A plastic spray tank rests by its two shoulders on the side rails of a drone. A soft strip belongs between each shoulder and its rail.

- Rail: flat top, 12 mm wide, straight and free for about 180 mm.
- Tank shoulder: rises outwards at 25 degrees across the rail. Its height above the rail's inner edge may be chosen between 2 and 6 mm. Its rounded outer edge runs in towards the rear: at the strip's rear end the slope covers only the inner 5 mm of the rail, and from about 50 mm further forward all 12 mm.
- Full tank: 33 kg on two strips, doubled by gusts and landings, so about 325 N each.
- Motor vibration; pesticide, fertiliser and sun.
- The strip stays on the rail when the tank is lifted out.
- 600 a year.

With a sloping shoulder on each side the tank centres itself, provided the strip fills the wedge. So the section is a wedge too: 12 mm wide like the rail, 3 mm high at the inner edge and 8.6 mm at the outer, which gives the 25 degrees.

The section is the same all along, so I have it extruded in EPDM and cut it to length. EPDM stands up to sun and watery chemicals. A length of 150 mm gives 1,800 mm², of which the shoulder covers about 1,620 mm², and 325 N presses on that with only 0.20 MPa, so the rubber is not crushed and still damps vibration. Three millimetres at the thin edge keeps the tank off the metal.

There are no holes or lips. The flat underside is glued to the rail.

CAD program (OpenSCAD, mm):

```openscad
// Tank seat. x runs outwards from the rail's inner edge, y up from the rail's top and z along the rail.

$fn = 96;

RAIL_T = 12;
SEAT_LENGTH = 150;
SEAT_T = 3;
SEAT_ANGLE = 25;

SEAT_SECTION = [
    [0, 0],
    [RAIL_T, 0],
    [RAIL_T, SEAT_T + RAIL_T * tan(SEAT_ANGLE)],
    [0, SEAT_T]
];

linear_extrude(height = SEAT_LENGTH)
    polygon(SEAT_SECTION);
```
